A desktop printer stands on this base plate. Datum: centre of the top face, x right, y to the rear, mm; angles from +x.
- A rim strip encloses it: inner faces 184 from the centre, corner radius 88.
- Three uprights stand on it, with M3 threads in their ends at (±8, 276), (±243.7, −129.6) and (±248.6, −114.4).
- Two wall flanges lie on it. Their M3 screws, driven from above, sit 173 out at 30° and 150°, at −100, 0 and 100 along the wall.
- Three feet below, on M3 screws 225 out at 90°, 210° and 330°.
- A flat tray lies on top. Its pins at (±120, −100) and guides at (±194, −18) take M3 screws from below. Magnets 8 × 3 sit flush at (±90, −110).
- Door pivot: M5 screw with 3 mm of thread, from below, at (233.4, −144.8).
- Load: 53 N on each foot. Dry room.
- 200 a year.

Everything here is a flat plate with holes, so I laser-cut it from 5052 aluminium, which welds well to the rim strip. The outline stays 0.1 mm inside the strip.

Thickness is 3 mm. That gives the pivot screw its full thread and lets the 3 mm magnets sit flush in plain through holes of 8.3 mm. At the rear, 53 N acts 51 mm from the upright's screws. The plate is 52 mm wide there, 45 mm without the holes, so 2,700 N mm gives 40 MPa, which this alloy bears.

The wall screws and the pivot go into threads in the plate, so they need no nuts. Uprights, pins and guides get 3.4 mm clearance holes, since their own ends are tapped. The foot screws are countersunk from above, because the tray lies over them.

Welding pulls the plate about, so the screw holes are drilled in a jig afterwards. Powder coat follows, with the threads masked.

The part in CadQuery (millimetres):

```python
"""Floor. The origin is the centre of the underside; the top face, the brief's datum, is at z = 3."""

from math import cos, radians, sin
import cadquery as cq

APOTHEM = 186
CORNER_R = 90
CORNERS = (90, 210, 330)
RIGHT, LEFT = 30, 150
CORNER_OUT = 2 * (APOTHEM - CORNER_R)
HALF_FLAT = CORNER_OUT * cos(radians(30))
SHEET = 2
FLOOR_T = 3
FLOOR_INSET = SHEET + 0.1
FLANGE_SCREWS, FLANGE_SCREW_R = (-100, 0, 100), APOTHEM - 13
UPRIGHT_PORT = 8
UPRIGHT_PORT_R = 84
UPRIGHT_TURN = (0, -12, 12)  # the front uprights stand behind the walls' edges
FOOT_R = 225
PIVOT_ARC = 54
PIVOT_R = 83
PIN_THREAD = 5
TRAY_PINS = [(-120, -100), (120, -100)]
TRAY_GUIDES = [(-194, -18), (194, -18)]
TRAY_MAGNETS, MAGNET = [(-90, -110), (90, -110)], (8, 3)  # hold the tray down while the print sheet is peeled off it
CLEAR = {2: 2.4, 3: 3.4, 4: 4.5, 5: 5.5}
CSK_D = 6.8
BOTH = (-1, 1)


def xy(angle, out, along=0):
    """The point that lies `out` in that direction and `along` to the left of it."""
    a = radians(angle)
    return out * cos(a) - along * sin(a), out * sin(a) + along * cos(a)


def round_corner(side, arc, radius):
    """A point on the left (-1) or right (1) front corner, `arc` degrees from the flat."""
    return side * (HALF_FLAT + radius * sin(radians(arc))), CORNER_R - APOTHEM - radius * cos(radians(arc))


UPRIGHTS = [
    cq.Location((*xy(a, CORNER_OUT), 0), (0, 0, 1), a + turn) for a, turn in zip(CORNERS, UPRIGHT_TURN)
]
UPRIGHT_HOLES = [
    (place * cq.Location((UPRIGHT_PORT_R, s * UPRIGHT_PORT, 0))).toTuple()[0][:2] for place in UPRIGHTS for s in BOTH
]
FLANGE_HOLES = [xy(a, FLANGE_SCREW_R, t) for a in (RIGHT, LEFT) for t in FLANGE_SCREWS]
FOOT_HOLES = [xy(a, FOOT_R) for a in CORNERS]
PIVOT = round_corner(1, PIVOT_ARC, PIVOT_R)

# the triangle of the corners' centres, grown by the corner radius
floor = (
    cq.Workplane("XY")
    .polyline([xy(a, CORNER_OUT) for a in CORNERS])
    .close()
    .offset2D(CORNER_R - FLOOR_INSET, "arc")
    .extrude(FLOOR_T)
)

for holes, d in (
    (TRAY_MAGNETS, MAGNET[0] + 0.3),
    (UPRIGHT_HOLES + TRAY_PINS + TRAY_GUIDES, CLEAR[3]),
    (FLANGE_HOLES, 3),
    ([PIVOT], PIN_THREAD),
):
    floor = floor.faces(">Z").workplane(origin=(0, 0, 0)).pushPoints(holes).hole(d)

result = (
    floor.faces(">Z")
    .workplane(origin=(0, 0, 0))
    .pushPoints(FOOT_HOLES)
    .cskHole(CLEAR[3], CSK_D, 90)
)
```
